- Ends the outward stroke of a slide inside a lifting beam, and stops the slide from rising when the lifter lands.
- Fitted and removed from above, with the slide already in place.
- Beam roof: 6 mm thick, flat. A strap slides across its top, so nothing may stand proud.
- Slide: its top is 3 mm below the roof's underside. It must run free, with less than 0.5 mm of lift.
- The slide carries a fork 2.7 mm thick. Its slot, 18 mm wide, passes round this part until the slot's end strikes it.
- Loads: a push of 200 N by hand, with some knock; up to 2 kN upward from the slide on landing.
- Grease must reach the slide without dismantling.
- 800 a year.

Nothing may show above the roof, so I choose a headless screw, M18 x 1.5, turned from C45 bar. It is 8.2 mm long. Run down onto the slide and turned back a quarter, it leaves about 0.4 mm below and ends 0.4 mm under the roof's top. Nothing clamps it there, and about a quarter turn either way would use up that room, so it goes in with medium thread lock.

The thread is 5.5 mm long, nearly the full wall. An upward 2 kN over its roughly 150 mm² of shear area is about 13 MPa. Below it is a plain nose, 16 mm across, which clears the fork's slot by 1 mm a side. The nose keeps a square edge, because a chamfer would let the thin fork ride under it.

The 8 mm hexagon socket goes right through. A screw this short has no depth for a blind socket, a broach cuts a through hole cleanly, and the opening lets grease in. At the socket's corners 3.4 mm of wall is left in the nose.

The part in build123d (millimetres):

```python
"""Stop screw. Headless, so that the straps pass over it; its nose is square, so that the slide's fork can't ride under it. Its top is z = 0, 0.4 mm under the roof's top."""

from build123d import *

STOP_D = 18
STOP_THREAD_L = 5.5
STOP_NOSE = 16
STOP_L = 8.2
STOP_KEY = 8
STOP_BORE = 8.2
DOWN = (Align.CENTER, Align.CENTER, Align.MAX)


def hexagon(across_flats):
    with BuildSketch() as section:
        RegularPolygon(across_flats / 2, 6, major_radius=False)
    return section.sketch


def rims(part, radius, z):
    """The circular edges of that radius at that height."""
    return [e for e in part.edges().filter_by(GeomType.CIRCLE) if abs(e.radius - radius) < 1e-4 and abs(e.arc_center.Z - z) < 1e-4]


with BuildPart() as screw:
    Cylinder(STOP_D / 2, STOP_THREAD_L, align=DOWN)
    chamfer(rims(screw, STOP_D / 2, -STOP_THREAD_L), 0.5)
    Cylinder(STOP_NOSE / 2, STOP_L, align=DOWN)
    Hole(STOP_BORE / 2)
    extrude(hexagon(STOP_KEY), -STOP_L, mode=Mode.SUBTRACT)

result = screw.part
```
